This part hangs a drive servo, with its wheel, under a robot's deck. Take the datum on the deck's underside, in the plane of the servo lugs' bearing face: x outward, y along the robot, z up, in mm.

- Servo: case 40 x 20, centred at y = 0, z = −20. It reaches from x = −29.5 to 8.5. Lugs 54 x 18.5 x 2.5 lie at x = −2.5 to 0, with open slots for M3 screws on 48 x 10 and a rib 1.5 thick on their outer face.
- Wheel: 67 across, on a shaft at y = −10, z = −20; inner face at x = 9.7, tread centre at 13.7.
- Deck: 3 thick, 3.8 holes at x = −28.35, −15.65 and −2.95, y = ±19.05. M3 screws come from above and reach 5 below its underside; pupils undo them often.

The wheel pushes up with 15 N at worst, and the servo stalls at 0.3 N m. One mount must serve either side. The robots need 400 a year.

An angle does the job: a wall for the servo and a flange under the deck. I print it in PLA on the wall's outer face, so the window needs no bridge and the flange grows straight up.

That puts the layers across the flange's root, so I check it. The wheel's 15 N x 13.7 mm = 206 N mm acts on a section of 60 x 5 mm, which gives 0.8 MPa. A gusset at each end stiffens the corner and still clears the servo's lugs by 0.6 mm.

The flange is 5 mm thick to hold 4 mm brass inserts, because pupils will undo these screws often. Two tapered pegs in the middle deck holes place the mount before it is screwed down.

The wall is 4 mm thick. Its window has 0.3 mm of play round the case, a lead-in, and notches for the lugs' ribs. The part is symmetrical front to back, so turning it round fits the other side.

The model, in CadQuery:

```python
"""Servo mount."""

import cadquery as cq

GRID = 12.7
DECK_T = 3
DECK_TOP = 56.5
UNDER = DECK_TOP - DECK_T
BED_CHAMFER, LEAD_IN = 0.4, 0.5
M3_CLEAR = 3.4
FLANGE_T = 5
INSERT_D = 4
SERVO_L = 40
SERVO_W = 20
LUG_L = 54
LUG_HOLES = (48, 10)
LUG_RIB = 1.5
TYRE_D = 67
AXLE_Z = TYRE_D / 2
MOUNT_X, MOUNT_L, MOUNT_H, MOUNT_WALL = 72.8, 60, 34, 4
MOUNT_REACH, GUSSET, GUSSET_T, WINDOW_PLAY = 34, 9, 2.4, 0.3
PEGS, PEG_D, PEG_H = [(4.5 * GRID, y * GRID) for y in (-1.5, 1.5)], 3.4, 1.2  # locate the mount in two deck holes
MOUNT_HOLES = [(x * GRID, y * GRID) for x in (3.5, 5.5) for y in (-1.5, 1.5)]

axle = AXLE_Z - UNDER

# flange under the deck
mount = (
    cq.Workplane("XY")
    .box(MOUNT_REACH, MOUNT_L, FLANGE_T, centered=(False, True, False))
    .translate((-MOUNT_REACH, 0, -FLANGE_T))
    .faces(">Z")
    .workplane(origin=(0, 0, 0))
    .pushPoints([(x - MOUNT_X, y) for x, y in MOUNT_HOLES])
    .cskHole(INSERT_D, INSERT_D + 2 * BED_CHAMFER, 90)
)
pegs = (
    cq.Workplane("XY")
    .pushPoints([(x - MOUNT_X, y) for x, y in PEGS])
    .eachpoint(cq.Solid.makeCone(PEG_D / 2, PEG_D / 2 - LEAD_IN, PEG_H))
)
mount = mount.union(pegs)

# wall
wall = (
    cq.Workplane("XY")
    .box(MOUNT_WALL, MOUNT_L, MOUNT_H, centered=(False, True, False))
    .translate((0, 0, -MOUNT_H))
    .faces(">X")
    .edges()
    .chamfer(BED_CHAMFER)
)
mount = mount.union(wall)

# a gusset at each end
for s in (-1, 1):
    gusset = (
        cq.Workplane("XZ")
        .workplane(offset=s * (MOUNT_L - GUSSET_T) / 2)
        .polyline([(0, -FLANGE_T), (-2 * GUSSET, -FLANGE_T), (0, -FLANGE_T - GUSSET)])
        .close()
        .extrude(GUSSET_T / 2, both=True)
    )
    mount = mount.union(gusset)

# window and holes of a standard-size servo, with notches for its ribs and a lead-in
servo = cq.Workplane("YZ", origin=(0, 0, axle))
window = servo.rect(SERVO_L + 2 * WINDOW_PLAY, SERVO_W + 2 * WINDOW_PLAY).extrude(MOUNT_WALL)
notches = servo.rect(LUG_L, LUG_RIB + 2 * WINDOW_PLAY).extrude(MOUNT_WALL)
holes = servo.rarray(*LUG_HOLES, 2, 2).circle(M3_CLEAR / 2).extrude(MOUNT_WALL)
lead_in = servo.rect(
    SERVO_L + 2 * (WINDOW_PLAY + LEAD_IN), SERVO_W + 2 * (WINDOW_PLAY + LEAD_IN)
).extrude(2 * LEAD_IN, taper=45)

result = mount.cut(window).cut(notches).cut(holes).cut(lead_in)
```
